Three small servo motors stand in a row behind a robot's forearm, 90 mm apart, the middle one on the forearm's axis. This part holds them and encloses their two belts.

From the forearm's rear face and axis, y along the row:
- Forearm: M6 threads at x ±33, y ±48 and x 0, y ±127; 5 mm pins at x 33, y ±70.
- Belts: 9 mm wide, 8 and 25 mm out. Middle pulleys 55 mm across flanges, motor pulleys 37.
- Outer motors: on plates 86 x 60 mm that slide 2 mm each way for tension, seated 34 mm out at y -90 and 51 at y 90; M4 at ±35, ±21.
- Middle motor: seated 79 out, pilot 40, M4 on 63; a coupling below it has a clamp screw 57.5 out at y -8.75, its head toward -x.

Belts pull up to 250 N. Fitters must reach them without removing the part. Dusty air; 400 a year.

The three seats lie at different heights, so the part is a staircase 86 mm wide and 274 mm long, with a 62 mm square pad for the middle motor. I mill it from 6061 plate: the belt room from the forearm's side first, then the seats from the other. It needs no pattern, and one block keeps the seats true to each other.

The belt room follows the belts, with a radius of 30 mm at the middle pulleys and 23 at the outer ones. That leaves 13 mm of side wall at its thinnest, apart from the windows. Bores of 42 mm let the outer motors' pulleys pass in from behind.

Two windows in one side let a finger lead each belt onto its motor pulley and pluck it for tension. Three M4 threads take a cover that keeps dust out. A threaded hole in the pad's side gives a key its way to the coupling's clamp screw, and is then plugged.

CAD program (CadQuery, mm):

```python
"""Belt housing."""

from math import acos, atan2, cos, degrees, hypot, radians, sin, tan
import cadquery as cq

PITCH = {4: 0.7}
CLEAR = {6: 6.6}
POINT = tan(radians(20))  # height of a 140 degree drill point over its radius
LEAD_IN = 0.5


def polar(r, angle, about=(0, 0)):
    return about[0] + r * cos(radians(angle)), about[1] + r * sin(radians(angle))


def circle(pcd, count, start=0, about=(0, 0)):
    return [polar(pcd / 2, start + 360 * k / count, about) for k in range(count)]


def corners(u, v, about=(0, 0)):
    return [(about[0] + a * u, about[1] + b * v) for a, b in ((1, 1), (-1, 1), (-1, -1), (1, -1))]


def turn(section):
    """Revolves a half section (r, z) about the z axis."""
    return cq.Workplane("XZ").polyline(section).close().revolve(360, (0, 0, 0), (0, 1, 0))


def bore(d, depth):
    """The tool for a bore down from the origin, with a lead-in at its mouth."""
    return turn([(0, 0), (d / 2 + LEAD_IN, 0), (d / 2, -LEAD_IN), (d / 2, -depth), (0, -depth)])


def drill(places, d, depth, core, end):
    """The tools for blind holes: full diameter to depth, then the core drill to end and its point."""
    r = core / 2
    tool = turn([(0, 0), (d / 2, 0), (d / 2, -depth), (r, -depth), (r, -end), (0, -end - r * POINT)]).val()
    return places.eachpoint(lambda loc: tool.moved(loc), True)


def tap(places, d, depth):
    return drill(places, d, depth, d - PITCH[d], depth + 2.5 * PITCH[d])


def ream(places, d, depth):
    return drill(places, d, depth, d - 0.25, depth + 2)


def band(discs):
    """The outline of a band drawn tight round discs (u, v, radius), which are listed anticlockwise."""
    following = discs[1:] + discs[:1]
    angles = []
    for a, b in zip(discs, following):
        du, dv = b[0] - a[0], b[1] - a[1]
        angles.append(degrees(atan2(dv, du) - acos((a[2] - b[2]) / hypot(du, dv))))
    outline = cq.Workplane("XY").moveTo(*polar(discs[0][2], angles[0], discs[0]))
    for disc, start, end in zip(following, angles, angles[1:] + angles[:1]):
        r, middle = disc[2], start + (end - start) % 360 / 2
        outline = outline.lineTo(*polar(r, start, disc)).threePointArc(polar(r, middle, disc), polar(r, end, disc))
    return outline.close()


def rounded(width, length, r, height):
    return cq.Workplane("XY").rect(width, length).extrude(height).edges("|Z").fillet(r)


PLUG_D = 10
MOTOR_PILOT, MOTOR_PCD = 40, 63
CASE_SPOTS, CASE_PINS = [*corners(33, 48), (0, 127), (0, -127)], [(-33, 70), (-33, -70)]
MOTOR_STEP = 90
CASE_W, CASE_L, CASE_R, CASE_H, CASE_PAD, PAD_CORNER = 86, 274, 28, 39, 62, 8
WRIST_SEATS = {"A4": (-MOTOR_STEP, 40), "A5": (MOTOR_STEP, 57), "A6": (0, 79)}  # y and z of each motor's seat
SLIDE_L = 60
SLIDE_T = 6
SLIDE_TRAVEL = 2
SLIDE_SPOTS = corners(35, 21)
SLIDE_SEATS = [(0, WRIST_SEATS[axis][0], WRIST_SEATS[axis][1] - SLIDE_T) for axis in ("A4", "A5")]
STEP_Y, PULLEY_WAY = MOTOR_STEP - SLIDE_L / 2 - SLIDE_TRAVEL, 42
BELT_ROOM, BELT_ROOM_H = [(0, -MOTOR_STEP, 23), (0, 0, 30), (0, MOTOR_STEP, 23), (0, 0, 30)], 29
UPPER_ROOM, UPPER_ROOM_H = [(0, 0, 29), (0, MOTOR_STEP, 22)], 34
COUPLING_Z = 33
CLAMP_SPOT = (-8.75, 24.5)
BELT_WINDOW, BELT_WINDOWS = (40, 48, 8), [(-80, 20), (80, BELT_ROOM_H)]  # y and height of each
BELT_COVER_SPOTS = [(-90, 26), (0, 16), (90, 38)]  # y and z of each

low, high, top = SLIDE_SEATS[0][2], SLIDE_SEATS[1][2], WRIST_SEATS["A6"][1]
stairs = [(-CASE_L, 0), (CASE_L, 0), (CASE_L, high), (STEP_Y, high), (STEP_Y, CASE_H), (-STEP_Y, CASE_H), (-STEP_Y, low), (-CASE_L, low)]

case = (
    rounded(CASE_W, CASE_L, CASE_R, high)
    .intersect(cq.Workplane("YZ").polyline(stairs).close().extrude(CASE_W, both=True))
    .union(rounded(CASE_PAD, CASE_PAD, PAD_CORNER, top))
    .cut(bore(MOTOR_PILOT, top).translate((0, 0, top)))
)
for seat in SLIDE_SEATS:
    case = case.cut(bore(PULLEY_WAY, seat[2]).translate(seat))
case = case.cut(band(BELT_ROOM).extrude(BELT_ROOM_H)).cut(band(UPPER_ROOM).extrude(UPPER_ROOM_H))
for y, height in BELT_WINDOWS:
    case = case.cut(rounded(*BELT_WINDOW, height).translate((10 - CASE_W / 2, y, 0)))

# screws
case = (
    case.copyWorkplane(cq.Workplane("XY", origin=(0, 0, high)))
    .pushPoints(CASE_SPOTS)
    .cboreHole(CLEAR[6], 11, high - CASE_H + 8.5)
)

# pins
case = case.cut(ream(cq.Workplane("YX").pushPoints([(z, -y) for y, z in CASE_PINS]), 5.03, 9))

# motor plates and A6 motor
for seat in SLIDE_SEATS:
    case = case.cut(tap(cq.Workplane("XY", origin=seat).pushPoints(SLIDE_SPOTS), 4, 8))
case = case.cut(tap(cq.Workplane("XY", origin=(0, 0, top)).pushPoints(circle(MOTOR_PCD, 4, 45)), 4, 9.5))

# screw plug: the key's way to the coupling
case = case.cut(
    cq.Workplane("ZY", origin=(-CASE_PAD / 2, 0, 0))
    .center(COUPLING_Z + CLAMP_SPOT[1], CLAMP_SPOT[0])
    .circle(PLUG_D / 2)
    .extrude(-17)
)

# belt cover
case = case.cut(
    tap(cq.Workplane("ZY", origin=(-CASE_W / 2, 0, 0)).pushPoints([(z, y) for y, z in BELT_COVER_SPOTS]), 4, 8.5)
)

result = case
```
